- One of two parallel rods on which the blade carriage of a hand-operated paper cutter slides.
- Datum: rear face of the front support bar. The rear bar's front face is 226 mm behind it, and both bars are 12 mm thick. Their bores and the carriage's bronze bushes will be made to suit the rod.
- One M5 set screw in each bar bears on it.
- A housing wall stands 4 mm in front of the front bar.
- A return spring of 15.8 mm inside diameter runs round it.
- Stroke 103 mm, dry.
- Load: up to 160 N upward on one rod: 100 N from the blades' springs, and 60 N from the link on its side, which pushes the carriage with 100 N at a slope of up to 31°. The blades are sprung together by only 0.3 mm, so the rod must bend clearly less than that.
- 800 a year.

Bending sets the diameter. With 160 N in the middle of a 226 mm span, taken as simply supported, an 8 mm steel rod bends 0.91 mm and the blades would part. A 10 mm rod bends 0.37 mm, which is still more than the 0.3 mm. At 12 mm it is 160 x 226³ / (48 x 210,000 x 1,018) = 0.18 mm, and the return spring still passes over it with room to spare.

Bronze bushes running dry want a hard, smooth surface, so I use hardened and ground shafting, cut to length. Each end has a 0.5 mm chamfer: the carriage's bushes are pushed on over the ends, and a sharp cut edge would score them. The rod needs no further machining: the set screws hold it by friction, and there are no grooves or threads to cut in a hard skin. At 250 mm it ends flush with the outer faces of both bars, which keeps it clear of the housing.

The model, in FreeCAD:

```python
"""Guide rod, along z from its front end, which lies 12 mm in front of the datum.

The bars' y values are those of their middles, measured from the axis of the cutter's handle.
"""

import FreeCAD as App
import Part
from FreeCAD import Vector

GUIDE_D = 12
END_CHAMFER = 0.5  # the carriage's bushes are pushed on over the ends
BAR = (12, 22)
FRONT_BAR_Y = -74
REAR_BAR_Y = 164
GUIDE_YS = (FRONT_BAR_Y - BAR[0] / 2, REAR_BAR_Y + BAR[0] / 2)

length = GUIDE_YS[1] - GUIDE_YS[0]

rod = Part.makeCylinder(GUIDE_D / 2, length)
end_edges = [e for e in rod.Edges if isinstance(e.Curve, Part.Circle)]
result = rod.makeChamfer(END_CHAMFER, end_edges)
Part.show(result)
```
